Closing the lower end of a vertical gantry slide, this part also stops the tool carriage if the drive dies. Taking the middle of the slide's back edge as datum, it meets the 160 mm wide body at four M5 threads, x ±71, z 8 and 50; a bellows end frame at two M4 threads, x ±72, z 90, with the bellows' outside reaching z 100; and two rubber buffers on M6 studs 8 mm long at x ±15, z 72, each pushing with up to 1.7 kN. Nothing may stand out below it, since work passes underneath in dusty air, and 60 are made a year.

The buffers set the thickness. They lie outside the M5 rows, so I count only the 50 mm of plate beyond the outer row, less a 6 mm stud hole. Taken roughly as a beam between the screw lines, 1.7 kN × 56 mm on a section 44 mm wide and 8 mm thick gives about 200 MPa, against some 275 MPa yield for 6061-T6. Eight millimetres also gives the studs thread over their whole length.

The outline is a plain 160 × 100 mm rectangle, which covers the body's end and the bellows together. All six screws enter from outside, so the bellows frame can be drawn up after the slide is closed. Their heads are sunk: 5.5 mm deep for M5, which leaves 2.5 mm under the head, and 5 mm for M4.

At 60 a year it is milled from plate on both faces and anodised black.

The model, in build123d:

```python
"""Bottom plate. The brief's z is y here; z = 0 lies against the body, and the screws enter from z = 8."""

from typing import NamedTuple
from build123d import *

class Module(NamedTuple):
    width: float
    length: float  # between the end plates
    height: float
    end_plate: float
    carriage: float
    travel: float  # between the limit switches
    overrun: float  # from a limit switch to its buffer
    pose: float  # the carriage's middle
    folds: int
    rail_x: float
    seat: float  # height of the rail seats
    rail: float
    block_span: float
    drive_y: float  # pinion or nut from the carriage's middle
    flag_y: float
    switch: tuple  # x and z of the switches' seat
    board: tuple  # middle of the junction board's seat
    lead: float = 0  # height of the switch lead's hole in the end plates
    bias: float = 0  # middle of the travel


SLIDE = Module(width=160, length=570, height=100, end_plate=8, carriage=210, travel=270, overrun=10, pose=145, folds=15, rail_x=48,
               seat=54, rail=510, block_span=140, drive_y=0, flag_y=0, switch=(-34.5, 40), board=(0, -238, 15))
PORT_IN, PORT_Z = 9, 8
RIB_X = (-25, 3)
BUFFER_STUD = (6, 8)
BUFFER_X = sum(RIB_X) / 2
SLIDE_BUFFER_Z = 18
SLIDE_BUFFER_SPAN = 30  # a pair at each end stops the tool carriage before its bellows closes
FRAME_SCREW_IN = 8
FRAME_SCREW_DOWN = 10
DOWEL_D = 6
DOWEL_PLAY, DOWEL_SLOT_BAND = 1, 0.03  # a dowel's room each way along its slot, and plus or minus on the slot's width
DOWEL_SLOT_W = DOWEL_D + DOWEL_SLOT_BAND  # never tighter than the reamed hole beside it
LEAD_X, GROMMET_D = -8, 8
UP = (0, 0, 1)
BOTH = (-1, 1)
THREAD_PITCH = {3: 0.5, 4: 0.7, 5: 0.8, 6: 1, 8: 1.25}
TAP_DRILL = {3: 2.5, 4: 3.3, 5: 4.2, 6: 5, 8: 6.8}
CLEARANCE = {3: 3.4, 4: 4.5, 5: 5.5, 6: 6.6, 8: 9}
COUNTERBORE = {4: 7.5, 5: 9.5, 6: 11, 8: 14}


class Holes(NamedTuple):
    """Like holes in one face: tapped, reamed or drilled, the last with a counterbore if sink is given."""
    kind: str
    d: float
    side: tuple
    points: list
    depth: float
    through: bool = True
    sink: float = 0
    sink_d: float = 0
    slot: tuple = ()  # middle of the dowel slot that goes with a reamed hole

    @property
    def pilot_depth(self):
        return self.depth if self.through or self.kind == "drill" else self.depth + (3 * THREAD_PITCH[self.d] if self.kind == "tap" else 1)

    @property
    def pilot_d(self):
        return TAP_DRILL[self.d] if self.kind == "tap" else round(self.d - 0.2, 1)


def tapped(size, side, points, depth, through=False):
    return Holes("tap", size, side, points, depth, through)


def plain(d, side, points, depth, through=True):
    return Holes("drill", d, side, points, depth, through)


def sunk(size, side, points, depth, sink=None):
    return Holes("drill", CLEARANCE[size], side, points, depth, True, sink or size + 0.5, COUNTERBORE[size])


def drill(*groups):
    for g in groups:
        with Locations(*[Plane(p, z_dir=g.side).location for p in g.points]):
            if g.sink:
                CounterBoreHole(g.d / 2, g.sink_d / 2, g.sink, g.depth)
            else:
                Hole(g.d / 2, g.depth)
            if g.kind != "drill" and not g.through:
                Hole(g.pilot_d / 2, g.pilot_depth)
        if g.slot:
            with BuildSketch(Plane(g.slot, x_dir=Vector(g.slot) - Vector(g.points[0]), z_dir=g.side)) as slot:
                SlotCenterToCenter(2 * DOWEL_PLAY, DOWEL_SLOT_W)
            extrude(slot.sketch, -g.depth, mode=Mode.SUBTRACT)


def row(count, pitch, middle=0):
    return [middle + (i - (count - 1) / 2) * pitch for i in range(count)]


def buffer_row(m):
    return row(2, SLIDE_BUFFER_SPAN) if m is SLIDE else [BUFFER_X]


def ports(m):
    return [(s * (m.width / 2 - PORT_IN), z) for s in BOTH for z in (PORT_Z, m.seat - 4)]


def frame_screws(m):
    return [(s * (m.width / 2 - FRAME_SCREW_IN), m.height - FRAME_SCREW_DOWN) for s in BOTH]


def end_plate_holes(m):
    t = m.end_plate
    holes = {"body": sunk(5, UP, [(x, z, t) for x, z in ports(m)], t), "bellows": sunk(4, UP, [(x, z, t) for x, z in frame_screws(m)], t, 5)}
    if m is SLIDE:
        holes["buffer"] = tapped(BUFFER_STUD[0], UP, [(x, m.seat + SLIDE_BUFFER_Z, t) for x in buffer_row(m)], t, True)
    else:  # not for this plate: the gantry's other end plates have a hole for a lead
        holes["lead"] = plain(GROMMET_D, UP, [(LEAD_X, m.lead, t)], t)
    return holes


m = SLIDE

with BuildPart() as p:
    with BuildSketch():
        Rectangle(m.width, m.height, align=(Align.CENTER, Align.MIN))
    extrude(amount=m.end_plate)
    drill(*end_plate_holes(m).values())

result = p.part
```
